- An anchor on the rear cross beam of an aerator's head. A flat tie is bolted to it and holds the beam forward.
- Beam: steel hollow section, 40 mm deep lengthwise, 120 mm high, with 8 mm outer corners. Datum: its lower front edge, taken as sharp.
- Tie: one M16 bolt, across the machine, 50 mm ahead of the datum and 20 mm above it. The tie lies flat against the lug's inner side and runs forward, 11° downward.
- Pull along the tie: up to 5 kN, eight times a second; 14 kN in a rare fault. Both are estimates.
- Outdoors, wet.
- Two per machine, 300 a year.

The pull repeats eight times a second, so I want it to enter the beam over a long seam, not at one spot.

A flat plate of 8 mm S355, laser-cut, is enough, and it welds to the beam. It wraps the lower front corner: up the front face for 112 mm, and 32 mm back along the underside. The notch locates it in both directions for welding, with a rounded inner corner to suit the section.

Ahead of the 16.5 mm hole stand 13.75 mm of metal. In the fault case, 14 kN shears two such sections, 220 mm² in all, with 64 MPa. The bolt presses on the hole with 14,000 / (16 × 8) = 109 MPa. At 5 kN both are about a third of that.

The tie's middle runs 8 mm beside the plate's, so the pull also bends the plate, in the fault case with 14,000 × 8 = 112,000 N mm. Across the hole the plate is 67 mm high, of which the hole leaves 50. If that section takes all the bending, it makes 112,000 / (50 × 8² / 6) = 210 MPa and the tension 14,000 / (50 × 8) = 35 MPa, together 245 MPa. The S235 that the part has been given yields at 235, so it must change to S355, which yields at 355. At 5 kN it is 88 MPa. These sums don't show how long the hole's edge, the seam and the beam's wall bear that eight times a second; a fatigue test must.

A slanting upper edge leads from the eye to the top of the seam, with rounded corners at the eye.

The part in FreeCAD (millimetres):

```python
"""Tie lug."""

import FreeCAD as App
import Part
from FreeCAD import Vector
from math import sin, tan

PLATE = 8
CLEAR = {4: 4.5, 5: 5.5, 6: 6.6, 8: 9, 10: 11, 12: 13.5, 16: 16.5}  # clearance holes
TUBE_WALL = 4
REAR_BEAM = (635, 825)
REAR_BEAM_SIZE = (40, 120)
TIE_ENDS = [(215, 715), (565, 785)]
TIE_EYE = 44
SIDES = (-1, 1)  # front and back, or bottom and top


def rounded(points, radius=0):
    """A closed wire through corners (u, v), or (u, v, radius of that corner)."""
    corners, runs = [Vector(p[0], p[1], 0) for p in points], []
    for k, at in enumerate(corners):
        r = points[k][2] if len(points[k]) > 2 else radius
        if not r:
            runs.append([at])
            continue
        a = (corners[k - 1] - at).normalize()
        b = (corners[(k + 1) % len(corners)] - at).normalize()
        half = a.getAngle(b) / 2
        middle = (a + b).normalize()
        runs.append([at + a * (r / tan(half)), at + middle * (r / sin(half) - r), at + b * (r / tan(half))])
    edges = []
    for run, after in zip(runs, runs[1:] + runs[:1]):
        if len(run) == 3:
            edges.append(Part.Arc(*run).toShape())
        if (after[0] - run[-1]).Length > 1e-6:
            edges.append(Part.LineSegment(run[-1], after[0]).toShape())
    return Part.Wire(edges)


(BEAM_FRONT, BEAM_BACK), (BEAM_BOTTOM, BEAM_TOP) = [[middle + s * size / 2 for s in SIDES] for middle, size in zip(REAR_BEAM, REAR_BEAM_SIZE)]
BEAM_CORNER = 2 * TUBE_WALL


def make_tie_lug():
    """Round the rear beam's lower front corner. x runs to the rear and y up; that corner, the brief's datum, is at (615, 765)."""
    (x, z), e, tip, heel = TIE_ENDS[1], TIE_EYE / 2, BEAM_TOP - BEAM_CORNER, BEAM_BACK - BEAM_CORNER
    seat = [(BEAM_FRONT - 8, tip, 4), (BEAM_FRONT, tip), (BEAM_FRONT, BEAM_BOTTOM, BEAM_CORNER - 1), (heel, BEAM_BOTTOM), (heel, BEAM_BOTTOM - 8, 4)]
    profile = rounded([*seat, (x - e, BEAM_BOTTOM - 8, 25), (x - e, z + e / 2, 25)])
    lug = Part.Face(profile).extrude(Vector(0, 0, PLATE))
    hole = Part.makeCylinder(CLEAR[16] / 2, PLATE + 2, Vector(x, z, -1))
    return lug.cut(hole)


result = make_tie_lug()
Part.show(result)
```
